A robot's cast base is closed from below by a round steel plate, and this part seals the joint.

1. The plate sits in a recess 330 mm across. The recess face is 11 mm above the floor and has a 280 mm opening at its centre.
2. The plate is 326 mm across and 6.35 mm thick. Eight M5 button-head screws, evenly spaced on a 304 mm circle, hold it; their heads are 2.75 mm high and must not touch the floor.
3. The joint must keep out water at 1 m depth, coolant and oil, at 0 to 45 °C.
4. The plate comes off for cable work, so the part must be cheap to replace.
5. 150 a year.

Plate and screw heads take 6.35 + 2.75 = 9.1 mm of the 11 mm, which leaves 1.9 mm for the seal and the floor clearance. A 1 mm sheet squeezed to 0.8 mm leaves the heads 1.1 mm clear.

Nitrile rubber stands oil and coolant. A flat ring cut from sheet costs little to replace, and needs no groove in the casting.

The ring follows the plate at 326 mm outside, so it has 2 mm all round in the recess to spread into. Its 280 mm inside matches the opening. The band is 23 mm wide, and the eight 5.5 mm screw holes leave at least 8 mm of rubber on either side, so water can't take a short way past a screw.

The part in build123d (millimetres):

```python
"""Bottom gasket."""

import math
from typing import NamedTuple
from build123d import *

PITCH = {3: 0.5, 4: 0.7, 5: 0.8, 6: 1, 8: 1.25, 10: 1.5, 12: 1.75, 16: 2, 20: 2.5}
CLEARANCE = {3: 3.4, 4: 4.5, 5: 5.5, 6: 6.6, 8: 9, 10: 11, 12: 13.5, 16: 17.5, 20: 22}  # ISO 273 medium
SPOT_FACE, SPOT_FACE_D = 0.5, {5: 11, 6: 12, 8: 17}  # under the heads of screws on castings


def point(axis, at, level):
    u, v = at
    return Vector({"x": (level, u, v), "y": (u, level, v), "z": (u, v, level)}[axis])


def polar(radius, angle, centre=(0, 0)):
    return centre[0] + radius * math.cos(math.radians(angle)), centre[1] + radius * math.sin(math.radians(angle))


def ring(diameter, count, first=0, centre=(0, 0)):
    return [polar(diameter / 2, first + 360 * k / count, centre) for k in range(count)]


class Holes(NamedTuple):
    """Like holes from one level to another: "drill", "tap", "ream" or "counterbore"."""
    axis: str
    places: list
    d: float
    start: float
    end: float
    kind: str = "drill"

    def about(self, centre):
        return self._replace(places=[(u + centre[0], v + centre[1]) for u, v in self.places])


class Screws(NamedTuple):
    """A set of screws: their heads bear at one level, and the tapped piece begins at another."""
    axis: str
    places: list
    m: int
    length: int
    head: float
    face: float
    standard: str = "ISO4762"

    @property
    def way(self):
        return 1 if self.face > self.head else -1

    def clear(self):
        return Holes(self.axis, self.places, CLEARANCE[self.m], self.head, self.face)

    def tapped(self, to=None):
        end = self.head + self.way * (self.length + math.ceil(1.5 * PITCH[self.m]))
        return Holes(self.axis, self.places, self.m, self.face, end if to is None else to, "tap")

    def sunk(self, d, surface):
        return Holes(self.axis, self.places, d, surface, self.head, "counterbore")

    def spot_faces(self):
        return self.sunk(SPOT_FACE_D[self.m], self.head - self.way * SPOT_FACE)


def lid_screws(axis, places, face, way, m=5, thin=False):
    """A thin lid keeps its gasket squeezed only where the screws stand under 60 apart."""
    return Screws(axis, places, m, 12 if thin else 16, face + way * (GASKET + (SHEET if thin else THICK_SHEET)), face, "ISO7380")


CENTRE = (0, 0)
SHEET = 3.04
THICK_SHEET = 6.35
RUBBER_SHEET, SQUEEZED = 1, 0.8  # gaskets and O-rings are drawn free; they sit at this share of their thickness
GASKET = RUBBER_SHEET * SQUEEZED
BOTTOM_RECESS, BOTTOM_OPENING = (330, 11), 280
BOTTOM_SCREWS = lid_screws("z", ring(304, 8), BOTTOM_RECESS[1], -1)
CUT = Mode.SUBTRACT


def across(axis, level):
    """The sketch plane square to an axis."""
    return {"x": Plane.YZ.offset(level), "y": Plane.XZ.offset(-level), "z": Plane.XY.offset(level)}[axis]


def disc(d, at=CENTRE):
    return Pos(*at) * Face(Wire.make_circle(d / 2))


def drill(*sets):
    """Cuts sets of holes; threads are plain at their major diameter."""
    add([Solid.make_cylinder(h.d / 2, abs(h.end - h.start), Plane(point(h.axis, at, h.start), z_dir=point(h.axis, CENTRE, h.end - h.start)))
         for h in sets for at in h.places], mode=CUT, clean=False)


def gasket(sketch, window, screws, *holes):
    with BuildPart() as part:
        extrude(across(screws.axis, screws.face) * (sketch - window), RUBBER_SHEET, point(screws.axis, CENTRE, -screws.way))
        drill(screws.clear(), *holes)
    return part.part


result = gasket(disc(BOTTOM_RECESS[0] - 4), disc(BOTTOM_OPENING), BOTTOM_SCREWS)
```
